This screw tightens a 63 A terminal from the front at 2 N m and must never fall out of the case. From the front face of the copper bar on which its tip bears, the case's wall lies between 12.25 and 14.8 mm and has a 6.6 mm hole for the screwdriver; a cage with an M5 thread of 0.8 mm pitch has its front at 3.65 mm when open and moves 5.7 mm forward along the screw. The screw is live, and a test finger enters the hole by about 1.75 mm. Each switch has six terminals, so 600,000 screws are used a year, indoors.

Captive and out of reach are the two things that shape this screw. The head is 8.5 mm across, so it cannot leave through the 6.6 mm hole. It is only 2.6 mm high: with 9.5 mm of shank it ends at 12.1 mm, which is 2.7 mm below the case's face and beyond the finger's 1.75 mm. The shank is long enough for the cage, whose front ends at 3.65 + 5.7 = 9.35 mm.

It is cold headed from boron steel with its recess, then thread rolled, hardened and zinc plated, which suits 600,000 a year. The 4 mm neck under the head carries the whole torque: 16 x 2000 / (3.14 x 4³) = 159 MPa.

The cross recess is 2.2 mm deep. Each of its four driven flanks is 1.2 mm long at a mean radius of 1.7 mm and takes 2000 / (4 x 1.7) = 294 N, or 111 MPa. The tip is chamfered to start in the cage's thread.

The model, in CadQuery:

```python
"""Terminal screw. Its head is low, so that it lies out of a finger's reach.

The origin is on the axis at the underside of the head, and z runs to the front; the bar's front face is at z = -9.5.
"""

import math

import cadquery as cq

SCREW_D = 5
SCREW_L = 9.5
SCREW_HEAD = 8.5
SCREW_HIGH = 2.6
SCREW_PITCH = 0.8
SCREW_NECK, SCREW_CROSS, SCREW_RECESS = 4, (2.3, 0.5), 2.2


def turned(u, v, angle):
    """A sketch point, turned about the origin."""
    a = math.radians(angle)
    return (u * math.cos(a) - v * math.sin(a), u * math.sin(a) + v * math.cos(a))


CROSS = [turned(u, v, angle) for angle in range(0, 360, 90)
         for u, v in ((SCREW_CROSS[0], -SCREW_CROSS[1]), SCREW_CROSS, (SCREW_CROSS[1] + 0.6, SCREW_CROSS[1]), (SCREW_CROSS[1], SCREW_CROSS[1] + 0.6))]

screw = (
    cq.Workplane("XZ")
    .polyline([(0, -SCREW_L), (SCREW_NECK / 2, -SCREW_L), (SCREW_D / 2, 0.5 - SCREW_L), (SCREW_D / 2, -SCREW_PITCH), (SCREW_NECK / 2, -SCREW_PITCH),
               (SCREW_NECK / 2, 0), (SCREW_HEAD / 2, 0), (SCREW_HEAD / 2, SCREW_HIGH), (0, SCREW_HIGH)])
    .close()
    .revolve(360, (0, 0), (0, 1))
    .faces(">Z").edges().fillet(0.8)
)

# the recess has straight walls
recess = cq.Workplane("XY", origin=(0, 0, SCREW_HIGH)).polyline(CROSS).close().extrude(-SCREW_RECESS)

result = screw.cut(recess)
```
